A stage light pans and tilts on two hollow shafts. The same driven wheel is wanted on both, so 4,000 a year. Heights are from the bearing's outer face, outward.

1. The shaft is 25 mm across and ends at 13 mm, with three M3 threads on a 10 mm radius. Its 14 mm bore carries wires and must stay open.
2. Drive: HTD 3M belt, 6 mm wide, midline at 15 mm, 4.5:1 from a 12-tooth pulley, up to 1.35 Nm.
3. A magnet, 4 x 3 mm, sits at radius 20. One joint senses it from outside, the other from inside.
4. On the tilt joint the wheel must stop against two rubber-covered posts, 11 mm across, at radius 22.5 and heights 2 to 10. The stop lies opposite the magnet.
5. On the pan joint nothing may touch the screw heads at radius 27.25, which are 7.6 mm across and rise to 4.2 mm.

The ratio asks for 12 x 4.5 = 54 teeth. Cutting teeth, lug and magnet seat 4,000 times would be dear, so the wheel is moulded in glass-filled nylon, PA6-GF30.

The rim is 8 mm wide for the 6 mm belt. It is cored from both sides to a 3 mm web, which keeps the walls even. The web seats on the shaft's end, and a sleeve round the shaft centres it with 0.1 mm of clearance at the web. The magnet's hole goes right through its boss, so the magnet can be glued in at either face.

A lug, 10.5 x 6 mm, reaches from the web down to 5.2 mm. It overlaps the posts by 4.8 mm and passes the pan joint's screw heads with 1 mm to spare. Its flank meets a post's rubber 20.8 mm from the axis, so full motor torque presses it with 1,350 / 20.8 = 65 N. With a 5.4 mm lever that is about 5.6 MPa at its root, which leaves reserve for knocks.

The part in CadQuery (millimetres):

```python
"""Belt wheel."""

from math import cos, pi, radians, sin, tan
import cadquery as cq


def polar(r, angle):
    return r * cos(radians(angle)), r * sin(radians(angle))


DRAFT = 1.5
SLOPE = tan(radians(DRAFT))
BELT_PITCH = 3
BELT_LINE = 0.38
WHEEL_TEETH = 54
BELT_Z, SHAFT_END, WHEEL_WEB, RIM = 15, 13, 3, 8
SHAFT_D = 25
SHAFT_BORE = 14
WHEEL_HOLES = [polar(10, angle) for angle in (90, 210, 330)]
MAGNET_R = 20
MAGNET_D = 4
LUG_HALF, LUG_REACH, LUG_Z = 3, 24, 5.2


def spun(*points):
    """A solid of revolution about z through (r, z) points."""
    return cq.Workplane("XZ").polyline(points).close().revolve(360, (0, 0, 0), (0, 1, 0))


def holes(places, d):
    return cq.Workplane("XY").pushPoints(places).circle(d / 2).extrude(high + 1)


def pocket(r, floor, mouth):
    """A round recess with draft and a rounded floor."""
    recess = spun((0, floor), (r, floor), (r + SLOPE * abs(mouth - floor), mouth), (0, mouth))
    return recess.edges(cq.selectors.RadiusNthSelector(0)).fillet(0.8)


def belt_r(teeth):
    return teeth * BELT_PITCH / (2 * pi) - BELT_LINE


low, high, web, inside = BELT_Z - RIM / 2, BELT_Z + RIM / 2, SHAFT_END + WHEEL_WEB, belt_r(WHEEL_TEETH) - 3.6

teeth = (
    cq.Workplane("XY", origin=(0, 0, low))
    .polarArray(belt_r(WHEEL_TEETH), 0, 360, WHEEL_TEETH)
    .slot2D(2.5, 1.9)
    .extrude(RIM)
)
# the lug that meets the tilt stops; on the pan shaft it runs free
lug = (
    cq.Workplane("XY", origin=(0, 0, SHAFT_END))
    .workplane(invert=True)
    .moveTo(-LUG_REACH, 0)
    .rect(LUG_REACH - SHAFT_D / 2 - 1, 2 * LUG_HALF + 0.1, centered=(False, True))
    .extrude(SHAFT_END - LUG_Z, taper=0.6)
)
collar = spun((SHAFT_D / 2 + 0.25, 2), (14.4, 2), (14.8, SHAFT_END), (SHAFT_D / 2 + 0.1, SHAFT_END))
socket = spun((0, -RIM / 2), (3.6, -RIM / 2), (3.7, 0), (3.6, RIM / 2), (0, RIM / 2)).translate(
    (MAGNET_R, 0, BELT_Z)
)

wheel = (
    cq.Workplane("XY", origin=(0, 0, low))
    .circle(belt_r(WHEEL_TEETH))
    .extrude(RIM)
    .cut(teeth)
    .cut(pocket(inside, SHAFT_END, low))
    .cut(pocket(inside, web, high))
    .union(lug)
    .union(collar)
    .union(socket)
    .cut(holes([(MAGNET_R, 0)], MAGNET_D + 0.2))
    .cut(holes(WHEEL_HOLES, 3.2))
    .cut(holes([(0, 0)], SHAFT_BORE + 0.2))
)

result = wheel
```
